- Keeps rain out of the electronics tub at the tip of a drone's arm.
- Datum: axis of the 28 mm arm tube; x outward, z up; mm.
- Tub rim at z = -0.4. Its outline runs through (-27, ±16.5), (8, ±16.5) and (33, ±9), with corner radii of 5, 6 and 2.5. The wall is 1.8 thick, and 2.2 from x = -6 to 29.5, where the tub's outside stands 0.4 further out.
- Two covers close on it at z = +0.4: a tube clamp up to x = -8.8, whose end leans to x = -9.1 at its crown, and a hollow cover from x = -8 outward, whose end wall leans to x = -7.8 at z = 17. Water must not enter between them either, round the tube's end at x = -9. The clamp's outside there is 16.3 in radius; the hollow cover's end wall is larger.
- An 11 wide lamp, bonded in separately, interrupts the rim at the outer end.
- Sun, frost, and heat from the electronics. Opened for repair.
- 32,000 a year, fitted by hand.

Two joints meet here, one flat along the rim and one that arches round the tube's end. Separate seals would leak where they touch, so one moulded piece covers both. Silicone stays soft in frost and near warm electronics, and comes out whole when the tip is opened.

The flat strip follows the rim, 1.7 mm wide and 1.04 mm thick. The covers leave 0.8 mm, so it is squeezed by about a quarter. It starts at x = -15, a short way under the clamp, and small tabs fill the space between rim and tube.

The arch stands between the two covers, in a gap of 0.8 mm at the foot and 1.2 mm at the crown. Its sides lean with the covers: it is 1.2 mm thick at the foot, from x = -9 to -7.8, and 1.6 mm at the crown, from x = -9.25 to -7.65. It is squeezed by a third at the foot and just under a quarter at the crown.

An even thickness doesn't serve. At 1.5 mm the arch would be squeezed by 47% at the foot, where solid silicone should take no more than about a third, and would be hard to close by hand. At 1.2 mm it would suit the foot but have no squeeze at the crown.

The arch's inner radius of 14.05 mm just clears the tube. Its outer radius is 15.8 mm, 0.5 mm inside the clamp's. The squeezed rubber bulges by about 0.4 mm at the foot, inward and outward alike, so it stays inside the joint. An arch level with the clamp would stand about 0.6 mm out of it.

At the outer end the strip is notched for the lamp. The notch is 10.6 mm wide, so that the strip's ends press on the 11 mm lamp, by 0.2 mm each. A notch that cleared the lamp, at 11.5 mm, would leave 0.25 mm open to the rain on each side.

CAD program (FreeCAD, mm):

```python
"""Tip seal. It lies on the tub's rim under the tube clamp and the hollow cover (MAST), and arches over the tube's end between them"""

import math
import FreeCAD as App
import Part
from FreeCAD import Vector

TUBE_D = 28
MOUNT_R = 16.5
MOUNT_NOSE = 33
CLAMP_GAP = 0.4
MAST = [(CLAMP_GAP, -8, MOUNT_NOSE, MOUNT_R, 9), (17, -7.8, 32.6, 16.1, 8.7), (32, 6, 31.6, 12, 8), (88, 11, 28, 8.4, 6)]  # z, inner and outer x and half widths
LENS_W = 11
Z = Vector(0, 0, 1)


def tan(degrees):
    return math.tan(math.radians(degrees))


def outline(corners, z, inset=0):
    """A closed wire at height z through counterclockwise corners (x, y, radius), moved inward by inset."""
    points = [Vector(x, y, z) for x, y, radius in corners]
    turns = []
    for k, corner in enumerate(corners):
        into = (points[k] - points[k - 1]).normalize()
        out = (points[(k + 1) % len(points)] - points[k]).normalize()
        mitre = Z.cross(into + out) * (1 / (1 + into.dot(out)))
        tip, side = points[k] + mitre * inset, math.copysign(1, into.cross(out).z)
        if corner[2]:
            radius = max(corner[2] - inset * side, 0.3)
            centre = tip + mitre * (radius * side)
            ways = (Z.cross(into), Vector(mitre).normalize(), Z.cross(out))
            turns.append([centre - way * (radius * side) for way in ways])
        else:
            turns.append([tip])
    edges = []
    for turn, following in zip(turns, turns[1:] + turns[:1]):
        if len(turn) > 1:
            edges.append(Part.Arc(*turn).toShape())
        edges.append(Part.LineSegment(turn[-1], following[0]).toShape())
    return Part.Wire(edges)


def rect(x0, x1, y0, y1, radius=0):
    return [(x0, y0, radius), (x1, y0, radius), (x1, y1, radius), (x0, y1, radius)]


def prism(corners, z0, z1, inset=0):
    return Part.Face(outline(corners, z0, inset)).extrude(Vector(0, 0, z1 - z0))


def tip_plan(inner, outer, wide, narrow, radius=2):
    shoulder = max(8, inner + 5)
    return [(inner, -wide, radius), (shoulder, -wide, 6), (outer, -narrow, 2.5), (outer, narrow, 2.5), (shoulder, wide, 6), (inner, wide, radius)]


def lens_notch(z0, z1):
    """Narrower than the lamp, so that the strip's ends press on it."""
    corners = rect(MOUNT_NOSE - 5, MOUNT_NOSE + 2, -LENS_W / 2, LENS_W / 2)
    ends = [outline(corners, z, 0.2 + abs(z - z0) * tan(0.6)) for z in (z0, z1)]
    return Part.makeLoft(ends, True, True)


half, joint = CLAMP_GAP + 0.12, MAST[0][1] - CLAMP_GAP
rim = tip_plan(-27, *MAST[0][2:])

section = Part.Face(outline(rect(joint - 1, joint + 1, TUBE_D / 2 + 0.05, MOUNT_R - 0.7), 0))
arch = section.revolve(Vector(0, 0, 0), Vector(1, 0, 0), 360)
lean = [(joint - 0.58, -1), (joint + 0.58, -1), (joint + 0.75, 16), (joint - 0.85, 16)]  # its sides lean with the covers
sides = Part.makePolygon([Vector(x, -20, z) for x, z in lean + lean[:1]])
arch = arch.common(Part.Face(sides).extrude(Vector(0, 40, 0)))

part = prism(rim, -half, half).cut(prism(rim, -half, half, inset=1.7))
strips = [Part.makeBox(joint + 2 + 16, 15 - TUBE_D / 2, 2 * half, Vector(-16, y, -half)) for y in (-15, TUBE_D / 2)]
part = part.multiFuse(strips).removeSplitter()
part = part.fuse(arch).removeSplitter()
part = part.common(Part.makeBox(MOUNT_NOSE + 16, 40, 20 + half, Vector(-15, -20, -half))).removeSplitter()
part = part.cut(lens_notch(1, -1)).removeSplitter()

result = part
Part.show(result)
```
